The supervisor of our delivery robot looks ahead through a window in its brow. This part holds the camera behind that window.

All sizes are from the window's centre, on the outer face of the nose shell, in mm.

- The shell is 4 thick and flat here. Its window is 96 wide and 32 high. The flat inside reaches about 17 above and 23 below the centre, and over 90 to each side. Above that the inside curves back at a radius of 16.
- The camera is a capsule shape, 80 x 20 seen from the front and 16 deep. Its front should sit about 5 behind the shell's outer face, so that the window doesn't cut off its wide view.
- Its lead leaves at the back and ends in a moulded USB-A plug.

The shell must not be drilled. Rain strikes the window. The camera itself is sealed and weighs 48 g. One per robot, 40 a year.

With no holes allowed, the housing is bonded to the back of the shell. A 108 x 38 mm flange, 2 mm thick, laps the window by 6 mm at the ends and 3 mm above and below. It closes the window round the camera. Its upper edge runs 2 mm onto the shell's curve, which comes only 0.12 mm nearer there, so the 0.2 mm glue line takes it up.

Behind the flange, a sleeve follows the camera's capsule shape with 0.3 mm of play overall and a wall of about 2.35 mm. The pocket is 17 mm deep for a 16 mm camera. With the camera against the floor, its front lies 1 mm behind the flange's face, which puts it 5.2 mm behind the shell's outer face with the glue line.

The 2 mm floor has a 20 x 12 mm opening, so the moulded plug passes through and the lead needn't be cut. The camera is glued in, which also seals it.

PA12 printed from powder makes flange, sleeve and floor as one piece, and needs no tool for 40 a year.

The model, in build123d:

```python
"""Front camera housing.

The origin is the centre of the flange's front face, 4.2 mm behind the window's centre
on the shell's outer face. z points forward, out of the window, and y points up.
"""

from build123d import *

WINDOW_W = 96
WINDOW_H = 32
FRONT_CAMERA = (80, 20, 16)

w, h, deep = FRONT_CAMERA
with BuildPart() as housing:
    with BuildSketch():
        RectangleRounded(WINDOW_W + 12, WINDOW_H + 6, 3)
    extrude(amount=-2)
    with BuildSketch():  # sleeve
        SlotOverall(w + 5, h + 5)
    extrude(amount=-deep - 3)
    with BuildSketch():
        SlotOverall(w + 0.3, h + 0.3)
    extrude(amount=-deep - 1, mode=Mode.SUBTRACT)
    with BuildSketch():  # passes a moulded USB-A plug
        RectangleRounded(20, 12, 2)
    extrude(amount=-deep - 3, mode=Mode.SUBTRACT)

result = housing.part
```
